- Closes the belly bay of a flying toy and carries its battery, 25 × 41.5 × 7 mm, which gets warm.
- Datum: the bay's front wall, at its mouth. The bay is 28.2 mm wide there and 53.7 mm long; its back wall is open to 5 mm up.
- In front is a ledge 18 mm wide, reaching 4.4 mm back, with its top 1 mm up. Three cheeks stand on it at 8.5 mm pitch, with 7.5 mm between them and 2 mm of free height.
- The battery starts 11.6 mm back. Frame stops beside its front end come down to 5 mm above the mouth.
- Behind, 56.7 mm back and 5 mm up, is the face of an M2 insert. The screw is M2 × 8 with a 4 mm head, a neck 1.4 mm thick and 5 mm long, and 3 mm of thread. It must stay in the door when undone.
- A child may pull with 50 N.
- 50,000 a year.

A flat plate would bow under the pull, so the door is a tray: a 1 mm plate with flanges 5.5 mm tall, which also hold the battery sideways. At mid-span 50 N gives 50 × 54 / 4 = 675 N mm, and about 31 MPa in the flanges beside the vents. ABS yields at some 40 MPa and is stiff enough to keep the tongues hooked.

The flanges drop toward the front to pass under the frame's stops. Two tongues, 7.1 mm wide, lie 4 mm deep on the ledge between its cheeks, and a cross rib leads their load to the flanges.

At the back, a collar reaches up to the insert. Its hole is 1.7 mm: the M2 thread is wound through once, and then only the neck runs free. The bore above is 2.4 mm wide and 3.8 mm deep, so the undone 3 mm thread lies inside it. Five slots let heat out.

The model, in build123d:

```python
"""Battery door. y runs toward the back and z up; the brief's datum, the bay's front wall at its mouth, is at y = -26.6, z = 11.2."""

import math
from build123d import *

WALL = 1.0
DRAFT = 1.0
CLEAR_D = 1.7
KEEL_X = 8.5
BAY_W = 28
BAY_FRONT = -26.5
BAY_REAR = 27
BAY_Z = 11.2
BAY_R = 2
LEDGE_L = 4.3
DOOR_GAP, DOOR_SEAT, TONGUE_L, TONGUE_T, FLANGE_T = 0.2, 16.2, 4, 1.4, 1.1
DOOR_RIB_Y, DOOR_RIB_T, DOOR_RIB_TOP = -20.7, 1.2, 15.2  # the cross rib leads the tongues' load to the flanges
FLANGE = [(-24, 13), (-21.3, DOOR_RIB_TOP), (-15, 15.9), (-8, 17.7), (16, 17.7), (24, DOOR_SEAT - DOOR_GAP)]  # y, z of its top edge
VENT, VENT_PITCH, VENT_COUNT = (10, 1.8), 6, 5
DOOR_SCREW_Y, COLLAR_BORE, COLLAR_FLOOR, DOOR_COLLAR_D = 30.1, 2.4, 1.2, 4.6  # the undone thread lies in the collar's bore
CELL = (25, 41.5, 7)
CELL_FRONT = -15


def tan(angle):
    return math.tan(math.radians(angle))


def rounded(corners, plane=Plane.XY):
    """A polygon of corners (u, v, radius)."""
    with BuildSketch(plane) as outline:
        Polygon(*[c[:2] for c in corners], align=None)
        for u, v, radius in corners:
            if radius:
                fillet(outline.vertices().sort_by_distance((u, v, 0))[0], radius)
    face = outline.sketch.face()
    return face if face.normal_at().dot(plane.z_dir) > 0 else -face


def prism(points, plane, start, end):
    """A profile on a plane, drawn out from start to end along its normal."""
    with BuildPart() as body:
        extrude(rounded([(*p, 0)[:3] for p in points], plane.offset(start)), end - start, dir=plane.z_dir)
    return body.part


def turned(profile):
    """A profile of (radius, z) or (radius, z, rounding), revolved about z."""
    with BuildPart() as body:
        revolve(rounded([(*p, 0)[:3] for p in profile], Plane.XZ), Axis.Z)
    return body.part


def post(d, root, tip, draft=DRAFT):
    """A round post, d across at its tip, that thickens toward its root."""
    return turned([(0, root), (d / 2 + abs(tip - root) * tan(draft), root), (d / 2, tip), (0, tip)])


def block(width, length, root, tip, radius=0, draft=DRAFT):
    """A rib or pocket, width by length at its tip, that widens toward its root."""
    with BuildPart() as body:
        for z, more in ((root, abs(tip - root) * tan(draft)), (tip, 0)):
            with BuildSketch(Plane.XY.offset(z)):
                if radius:
                    RectangleRounded(width + 2 * more, length + 2 * more, radius + more)
                else:
                    Rectangle(width + 2 * more, length + 2 * more)
        loft(ruled=True)
    return body.part


def collar_bore():
    """The room in the door's collar for the captive screw's thread, over a hole that passes only its neck."""
    floor = BAY_Z + COLLAR_FLOOR
    return turned([(0, BAY_Z), (CLEAR_D / 2 + 0.2, BAY_Z), (CLEAR_D / 2, BAY_Z + 0.2), (CLEAR_D / 2, floor), (COLLAR_BORE / 2 - 0.04, floor),
                   (COLLAR_BORE / 2, DOOR_SEAT), (0, DOOR_SEAT)]).moved(Pos(0, DOOR_SCREW_Y))


width, front, rear = BAY_W + 0.2 - 2 * DOOR_GAP, BAY_FRONT - 0.1 + DOOR_GAP, BAY_REAR + WALL
middle, top, high = (front + rear) / 2, BAY_Z + WALL, max(z for _, z in FLANGE)
lean, root = (high - top) * tan(0.6), BAY_FRONT + LEDGE_L
tip, tongue_w = root - TONGUE_L, KEEL_X - WALL - 2 * DOOR_GAP
with BuildPart() as walls:
    with Locations((0, middle)):
        add(block(width - 2 * lean, rear - front - 2 * lean, top, high, BAY_R - lean, 0.6))
        add(block(width - 2 * FLANGE_T, rear - front - 2 * FLANGE_T, high, top, BAY_R - FLANGE_T, 0.6), mode=Mode.SUBTRACT)
    add(prism([(FLANGE[0][0] - 0.2, top), *FLANGE, (rear + 1, FLANGE[-1][1]), (rear + 1, top)], Plane.YZ, -BAY_W, BAY_W), mode=Mode.INTERSECT)
with BuildPart() as door:
    with BuildSketch(Plane.XY.offset(BAY_Z)):
        with Locations((0, middle)):
            RectangleRounded(width, rear - front, BAY_R)
        with Locations((0, BAY_REAR)):
            SlotCenterToCenter(2 * (DOOR_SCREW_Y - BAY_REAR), DOOR_COLLAR_D + 0.4, rotation=90)
        with Locations((0, BAY_FRONT)):
            Rectangle(2 * KEEL_X + WALL + 2 * DOOR_GAP, 2 * (LEDGE_L + 2 * DOOR_GAP), mode=Mode.SUBTRACT)
        with Locations((0, CELL_FRONT + CELL[1] / 2)):
            with GridLocations(0, VENT_PITCH, 1, VENT_COUNT):
                SlotOverall(*VENT, mode=Mode.SUBTRACT)
    extrude(amount=WALL)
    add(walls.part)
    # cross rib and tongues
    with Locations((0, DOOR_RIB_Y)):
        add(block(width - WALL, DOOR_RIB_T, top, DOOR_RIB_TOP - 0.1, draft=0.6))
    tongue = [(tip, top), (DOOR_RIB_Y, top), (DOOR_RIB_Y, top + TONGUE_T), (root - 1, top + TONGUE_T), (tip + 0.3, top + WALL), (tip, top + WALL - 0.3)]
    with GridLocations(KEEL_X, 0, 2, 1):
        add(prism(tongue, Plane.YZ, -tongue_w / 2, tongue_w / 2))
    # collar of the captive screw, tied to the back wall
    with Locations((0, DOOR_SCREW_Y)):
        add(post(DOOR_COLLAR_D, top, DOOR_SEAT))
    with Locations((0, rear)):
        add(block(DOOR_COLLAR_D - 1.4, WALL + 0.4, top, FLANGE[-1][1] - 0.1))
    add(collar_bore(), mode=Mode.SUBTRACT)

result = door.part
```
